- Last mechanical stop of a robot's base axis: a lug on the turning column runs against it at either end.
- Datum: top of a cast aluminium boss in the base, 63 mm from the axis. The boss is 28 mm across and 49 mm deep, and may be bored to suit.
- From 26 to 34 mm above the boss the pin passes a deck through a curved slot, 16 mm wide, which leaves it free to sway 11° of column rotation each way.
- The lug touches between 35.5 and 44 mm, in a groove 16 mm wide and 45 mm high at its roof.
- A bonded polyurethane bush, 10 mm bore, 14 mm outside and 9 mm long, takes the touch.
- The drive's peak, 150 N m, must leave no bend. An overrun of 75 J may spoil the pin, but must not break it or put more than 8 kN on the castings.
- 1,500 a year.

The pin has two duties: spring under the drive, and yield in a crash. 150 N m at 63 mm is 2.4 kN, acting about 40 mm above the boss. A 12 mm pin then sees 95 N m / 170 mm³ = 560 MPa. Quenched and tempered 42CrMo4 yields at about 900 MPa, so it springs back. A 10 mm pin would reach 970 MPa and stay bent.

In a crash the full section yields at about 260 N m, which is 6.5 kN at the lug. Bending by some 17° absorbs the 75 J. The bar is used as delivered, because a harder pin could snap.

It stands 42 mm deep in the boss, three and a half diameters, set in retaining compound. The top 9 mm are turned down to 10 mm for the bush, and the shoulder supports it. The pin is 86 mm long, turned from drawn bar and blackened.

CAD program (build123d, mm):

```python
"""A1 stop pin."""

import math
from collections import namedtuple
from build123d import *

def lift(z):
    return Pos(0, 0, z)


def on_circle(at, d, angle=180):
    """One place on a circle of diameter d, at that angle from the x axis."""
    return at * Rot(0, 0, angle) * Pos(d / 2, 0, 0)


NOTCH = 4  # width of a mastering notch: a key that drops into both notches of a pair sets the axis
Flat = namedtuple("Flat", "at length width shoulder inside", defaults=[False] * 2)  # a milled face; one inside a casting has round corners
Seat = namedtuple("Seat", "at d rise fit through back in_line broken tips", defaults=[False] * 5 + [0])
Track = namedtuple("Track", "places radius width rise angle")  # curved slots with round ends, from their floor up: about each place's axis, to angle either side of its x
Tapped = namedtuple("Tapped", "places m depth jig fine sink", defaults=[False, False, 0])  # jig: drilled through a bush, off the mill; sink: its countersink
Notched = namedtuple("Notched", "places length depth width", defaults=[NOTCH])  # slots with round ends, each running along x from its place
Turned = namedtuple("Turned", "start outside inside cuts barb ramp", defaults=[(), None, 0])  # steps (diameter, up to z); barb: z of its catching edge; ramp: length of its sloped back
PITCH, FINE_PITCH = {3: 0.5, 4: 0.7, 5: 0.8, 6: 1}, 1
LEAD_IN = 0.5
EDGE = 0.4
BARB, LARGE_BARB, BARB_LAND, BARB_LENGTH = 0.35, 0.6, 0.4, 1.5  # the large one from 40 across
BASE_TOP = 178
STOP_R = 63
STOP_BEARING = 15
STOP_HIGH = 9
STOP_TOP = BASE_TOP + 10
STOP_PIN = 12
STOP_NECK = 10
STOP_SUNK = 42
STOP_AT = on_circle(lift(144), 2 * STOP_R, STOP_BEARING)  # mouth of the socket
A1_STOP_PIN = Turned(-STOP_SUNK, [(STOP_PIN, STOP_TOP - STOP_HIGH - STOP_AT.position.Z), (STOP_NECK, STOP_TOP - STOP_AT.position.Z)], [])


def block(at, length, width, z0, z1):
    return Solid.make_box(length, width, z1 - z0, Plane(at * Pos(-length / 2, -width / 2, z0)))


def spun(points):
    """A solid of revolution about z through points (r, z)."""
    with BuildPart() as part:
        with BuildSketch(Plane.XZ):
            with BuildLine():
                Polyline(*points, close=True)
            make_face()
        revolve(axis=Axis.Z)
    return part.part


def drill_point(d):
    return d / 2 / math.tan(math.radians(59))


def pitch(m, fine=False):
    return FINE_PITCH if fine else PITCH[m]


def tap_drill(cut):
    """Diameter and depth of the hole under a thread."""
    return round(cut.m - pitch(cut.m, cut.fine), 1), cut.depth + 3 * pitch(cut.m, cut.fine)


def cutters(cut):
    """What one machined feature takes away."""
    if isinstance(cut, Flat):
        pocket = block(Location(), cut.length, cut.width, 0, 45)
        return [(pocket.fillet(10, pocket.edges().filter_by(Axis.Z)) if cut.inside else pocket).moved(cut.at)]
    if isinstance(cut, Seat):
        r, lead = cut.d / 2, LEAD_IN * (cut.fit or cut.broken)
        mouth = [(r, cut.rise - lead), (r + lead + 0.2, cut.rise + 0.2), (0, cut.rise + 0.2)] if lead else [(r, cut.rise), (0, cut.rise)]
        return [spun([(0, 0), (r, 0), *mouth]).moved(cut.at)]
    if isinstance(cut, Track):
        with BuildPart() as track:
            with BuildSketch():
                SlotArc(Edge.make_circle(cut.radius, start_angle=0, end_angle=2 * cut.angle), cut.width, rotation=-cut.angle)
            extrude(amount=cut.rise)
        hole = track.part
    elif isinstance(cut, Notched):
        with BuildPart() as notch:
            with BuildSketch(Plane(Pos(cut.length / 2, 0, 0))):
                SlotCenterToCenter(cut.length, cut.width)
            extrude(amount=-cut.depth)
        hole = notch.part
    elif isinstance(cut, Tapped):
        (d, depth), mouth = tap_drill(cut), 2 * cut.jig
        rim = [(cut.sink / 2 + mouth, mouth), (cut.m / 2, (cut.m - cut.sink) / 2)] if cut.sink else [(cut.m / 2, mouth)]
        hole = spun([(0, mouth), *rim, (cut.m / 2, -cut.depth), (d / 2, -cut.depth), (d / 2, -depth), (0, -depth - drill_point(d))])
    elif cut.kind == "cone":
        hole = spun([(0, 0), (cut.d / 2, 0), (0, -cut.depth)])
    elif cut.kind == "ream":
        d = round(cut.d - 0.2, 1)
        hole = spun([(0, 0), (cut.d / 2, 0), (cut.d / 2, -cut.depth), (d / 2, -cut.depth), (d / 2, -cut.depth - 1), (0, -cut.depth - 1 - drill_point(d))])
    else:
        hole = spun([(0, 0), (cut.d / 2, 0), (cut.d / 2, -cut.depth), (0, -cut.depth - drill_point(cut.d) * (cut.kind == "drill"))])
    return [hole.moved(at) for at in cut.places]


def machined(blank, hollows, cuts):
    with BuildPart() as part:
        add(blank)
        for hollow in hollows:
            add(hollow, mode=Mode.SUBTRACT)
        for cut in cuts:
            add(cutters(cut), mode=Mode.SUBTRACT)
    return part.part


def stepped(start, steps, way):
    """Points (r, z) along stepped diameters with their edges chamfered; way is 1 outside and -1 in a bore."""
    points, z0 = [], start
    for i, (d, z1) in enumerate(steps):
        r = d / 2
        before = i == 0 or way * (d - steps[i - 1][0]) > 2 * EDGE
        after = i == len(steps) - 1 or way * (d - steps[i + 1][0]) > 2 * EDGE
        points += [(r - way * EDGE, z0), (r, z0 + EDGE)] if before else [(r, z0)]
        points += [(r, z1 - EDGE), (r - way * EDGE, z1)] if after else [(r, z1)]
        z0 = z1
    return points


def outside_of(sizes):
    """The outer profile of a turned piece, with its barb."""
    points, z = stepped(sizes.start, sizes.outside, 1), sizes.barb
    if z is None:
        return points
    r = next(d for d, end in sizes.outside if end > z) / 2
    crest = r + (LARGE_BARB if round(r) >= 20 else BARB)
    return sorted([*points, (r, z - sizes.ramp), (crest, z), (crest, z + BARB_LAND), (r, z + BARB_LENGTH)], key=lambda point: point[1])


sizes = A1_STOP_PIN

bore = stepped(sizes.start, sizes.inside, -1) or [(0, sizes.start), (0, sizes.outside[-1][1])]

result = machined(spun(outside_of(sizes) + bore[::-1]), [], sizes.cuts)
```
